Needed: 30,000 covers a year to close the underside of a micro servo against immersion and carry its circuit board. From the outer face, the joint with the case lies at 2.5 mm, where the case measures 29.2 x 13.7 mm and has a bore of 27.0 x 11.5 mm, its corners cut off at 45 degrees 1.87 mm from the screws' axes, with a rebate, 0.45 mm wide and 0.85 mm high, for a 0.6 mm sealing cord. The board, 24 x 9.6 x 0.8 mm with its corners cut off by 3.5 mm along each side, has its underside at 2.15 mm and solder joints below it; a 10 mm motor ends at 3.35 mm, at x 5.825 from the centre. A rubber boot for the lead, with a neck of 2.84 x 5.24 mm, sits at x -7.8 and is potted from inside. Four 1.7 mm screws with 3.2 mm heads, 1.4 mm high, each on a 0.4 mm cord ring, pull the cover up at x ±12.55, y ±4.7.

The cover has to seal round its edge, at four screws and at the lead. I mould it in PA6-GF30, fed through a dimple in the outer face so that the gate's stub does not stand proud of the surface.

A spigot 1.85 mm high enters the case and presses the cord sideways into its rebate. Inside the spigot a ledge carries the board's long edges, and the well below it leaves 1.15 mm for solder joints and potting over a 1.0 mm floor. The spigot is relieved where the motor's end comes down.

The boot's window is 2.6 x 5.0 mm, so the neck is squeezed by 0.12 mm a side. Corner recesses, 1.35 mm deep, take almost the full height of the screw heads. Under each head a seat 0.3 mm deep squeezes the ring by a quarter and then lets the head bear on plastic.

The part in build123d (millimetres):

```python
"""Bottom cover."""

import math
from collections import namedtuple
from build123d import *

LENGTH, WIDTH, CORNER_R = 29.5, 14.0, 1.4
WALL, DRAFT = 1.1, 0.5
SLOPE = math.tan(math.radians(DRAFT))
LOW_SEAM = 2.5
SEAM = 19.7
LOW_LENGTH, LOW_WIDTH = (size - 2 * SLOPE * (SEAM - LOW_SEAM) for size in (LENGTH, WIDTH))
EDGE_R = 0.3
LEAD_IN = 0.2
SCREW_X, SCREW_Y = 12.55, 4.7
SCREWS = [(i * SCREW_X, j * SCREW_Y) for i in (-1, 1) for j in (-1, 1)]
SCREW_HOLE = 1.8
RECESS_X, RECESS_Y, RECESS_R, RECESS_DEPTH = 10.0, 2.3, 2.2, 1.35
GATE_X, DIMPLE_D, DIMPLE_DEPTH, GATE_D = 3.6, 2.0, 0.35, 0.8
BOOT_X = -7.8
FLOOR, WINDOW, WINDOW_R = 1.0, (2.6, 5.0), 0.8
GLAND_H = 0.85
GLAND_LEAD = 0.1
SPIGOT_T, SPIGOT_PLAY, SPIGOT_GRIP = 0.8, 0.03, 0.8  # wall, play a side, and the straight length inside the bore
SPIGOT_H = GLAND_H + SPIGOT_GRIP + LEAD_IN
Seam = namedtuple("Seam", "length width z corner")  # corner: from a screw's axis to the spigot
LOW_JOINT = Seam(LOW_LENGTH, LOW_WIDTH, LOW_SEAM, 1.9)
SCREW_RING_SEAT = 2.7
SCREW_RING_DEPTH = 0.3
THINNING, CUT_THINNING, MOULDED_THINNING = 0.04, 0.06, 0.26
SHIFT, FINE_SHIFT = 0.45, 0.35
Gear = namedtuple("Gear", "module teeth shift tip thinning angle", defaults=(THINNING, 20))


def stage(module, pinion, wheel, shift, wheel_thinning):
    pair = ((pinion, shift, THINNING), (wheel, -shift, wheel_thinning))
    return [Gear(module, z, x, round(module * (z + 2 + 2 * x), 2), thinning) for z, x, thinning in pair]


def centres(pinion, wheel):
    return pinion.module * (pinion.teeth + wheel.teeth) / 2


MOTOR_PINION, WHEEL_1 = stage(0.15, 11, 62, FINE_SHIFT, MOULDED_THINNING)
PINION_2, WHEEL_3 = stage(0.3, 9, 31, SHIFT, CUT_THINNING)
PINION_3, OUTPUT = stage(0.3, 11, 36, SHIFT, CUT_THINNING)
PINION_2, OUTPUT = PINION_2._replace(tip=3.5), OUTPUT._replace(tip=11.1)  # topped
OUTPUT_X = -6.7
MIDDLE_X = OUTPUT_X + centres(PINION_3, OUTPUT)
MOTOR_X = MIDDLE_X + centres(MOTOR_PINION, WHEEL_1)
BREAK = 0.1
DECK_LOW = 18.35
MOTOR_D = 10.0
MOTOR_L = 15.0
MOTOR_Z = DECK_LOW - MOTOR_L
BOARD_Z = 2.15
BOARD_LEDGE = 0.6
UP = (Align.CENTER, Align.CENTER, Align.MIN)


def level(z):
    return Plane.XY.offset(z)


def octagon(length, width, corner, grow=0.0, z=0.0):
    """The inside outline of the case: its corners are cut off at a distance from the screws."""
    x, y = length / 2 + grow, width / 2 + grow
    reach = SCREW_X + SCREW_Y - (corner - grow) * math.sqrt(2)
    with BuildSketch(level(z)) as outline:
        Rectangle(2 * x, 2 * y)
        chamfer(outline.vertices(), x + y - reach)
        fillet(outline.vertices(), max(1.0 + grow, 0.4))
    return outline.sketch


def spigot_outline(joint, grow=0.0, z=0.0):
    inset = 2 * (WALL + SPIGOT_PLAY)
    return octagon(joint.length - inset, joint.width - inset, joint.corner, grow, z)


def well_outline(grow=0.0, z=0.0):
    """The room under the board, inside its ledge."""
    return spigot_outline(LOW_JOINT, grow - SPIGOT_T - BOARD_LEDGE, z)


def spigot(joint):
    """Still solid, with its lead-in"""
    with BuildPart() as plug:
        extrude(spigot_outline(joint, z=joint.z), amount=SPIGOT_H)
        chamfer(plug.edges().group_by(Axis.Z)[-1], LEAD_IN)
    return plug.part


with BuildPart() as cover:
    with BuildSketch(level(LOW_SEAM)):
        RectangleRounded(LOW_LENGTH, LOW_WIDTH, CORNER_R - SLOPE * (SEAM - LOW_SEAM))
    extrude(amount=-LOW_SEAM, taper=DRAFT)
    with BuildSketch(level(RECESS_DEPTH)), GridLocations(2 * RECESS_X + 10, 2 * RECESS_Y + 10, 2, 2):
        RectangleRounded(10, 10, RECESS_R)
    extrude(amount=-RECESS_DEPTH, taper=-1, mode=Mode.SUBTRACT)
    fillet(cover.edges().group_by(Axis.Z)[0], EDGE_R)
    add(spigot(LOW_JOINT))
    # The board lies on a ledge, inside the spigot
    extrude(spigot_outline(LOW_JOINT, -SPIGOT_T, BOARD_Z), amount=LOW_SEAM + SPIGOT_H - BOARD_Z, mode=Mode.SUBTRACT)
    chamfer(cover.faces().sort_by(Axis.Z)[-1].inner_wires()[0].edges(), GLAND_LEAD)
    with Locations((MOTOR_X, 0, MOTOR_Z - LEAD_IN)):  # room for the motor's end
        Cylinder(MOTOR_D / 2 + BREAK, SPIGOT_H, align=UP, mode=Mode.SUBTRACT)
    extrude(well_outline(z=FLOOR), amount=BOARD_Z - FLOOR, mode=Mode.SUBTRACT)
    with Locations(*[(x, y, RECESS_DEPTH) for x, y in SCREWS]):
        Cylinder(SCREW_HOLE / 2, LOW_SEAM - RECESS_DEPTH, align=UP, mode=Mode.SUBTRACT)
        Cylinder(SCREW_RING_SEAT / 2, SCREW_RING_DEPTH, align=UP, mode=Mode.SUBTRACT)
    with BuildSketch(), Locations((BOOT_X, 0)):
        RectangleRounded(*WINDOW, WINDOW_R)
    extrude(amount=FLOOR, mode=Mode.SUBTRACT)
    with BuildSketch(), Locations((GATE_X, 0)):
        Circle(DIMPLE_D / 2)
        Circle(GATE_D / 2, mode=Mode.SUBTRACT)
    extrude(amount=DIMPLE_DEPTH, mode=Mode.SUBTRACT)

result = cover.part
```
